Operators lean on the front top edge of a machine's sheet-metal hood. A rib under the 3 mm top must stiffen it.

- Measure x along the edge from the middle of the bowl. The top has four 11 mm holes at x = -622, -570, 247 and 369, in one line 23 mm behind the bend.
- M10 button screws go in from above, and nobody can hold a nut below.
- Free room: from x = -682, an end wall, to x = 417, where a control plate begins.
- Load: 500 N, pressing down midway between the inner screws.
- The hood is washed outside, and damp air reaches the inside.
- One per machine, 12 a year.

An angle is the plainest section that gives both a flat seat under the sheet and a leg to stiffen it. I saw it from 30 x 30 x 4 bar in 304, which needs no paint in damp air. At 1055 mm it runs from x = -660 to 395, short of the end wall and the control plate.

The inner screws are 817 mm apart. Taken alone and free at its ends, the angle sees 500 x 817/4 = 102 N m, about 120 N/mm², and bends by 1.6 mm. The sheet above it helps.

Since nobody can hold a nut, M10 weld nuts sit under the flat leg. Their pilots need four 12.5 mm holes. In the middle of the leg, 15 mm from the angle's heel, the nut's corners would clear the upright leg by about 1 mm, but not the root of the rolled bar. Its 5 mm radius, which the model leaves out, reaches 9 mm from the heel; the nut, 17 mm across flats, would come to within 6.5 mm of the heel even with a flat toward the leg, so it could not sit flat. The holes are therefore drilled 18 mm from the heel, and each nut is welded on with a flat toward the upright leg: it clears the root by 0.5 mm and ends 3.5 mm short of the leg's edge. The heel lies 41 mm behind the bend, so that the holes meet those in the sheet.

The model, in CadQuery:

```python
"""Crest rib. Z runs along the edge from the rib's end at the brief's x = -660; X runs from the heel toward the bend, Y down from the sheet."""

import cadquery as cq

WELD_NUT_HOLE = 12.5
WELD_NUT_X = 18  # from the heel: a nut with a flat toward the upright leg clears the rolled bar's root
RIB = 30
RIB_T = 4
CREST_RIB_X = (-660, 395)
CREST_SCREW_X = (-622, -570, 247, 369)


def angle_section(leg, t):
    return cq.Workplane("XY").polyline(
        [(0, 0), (leg, 0), (leg, t), (t, t), (t, leg), (0, leg)]
    ).close()


holes = (
    cq.Workplane("XZ")
    .pushPoints([(WELD_NUT_X, x - CREST_RIB_X[0]) for x in CREST_SCREW_X])
    .circle(WELD_NUT_HOLE / 2)
    .extrude(-RIB_T)
)

rib = angle_section(RIB, RIB_T).extrude(CREST_RIB_X[1] - CREST_RIB_X[0]).cut(holes)

result = rib
```
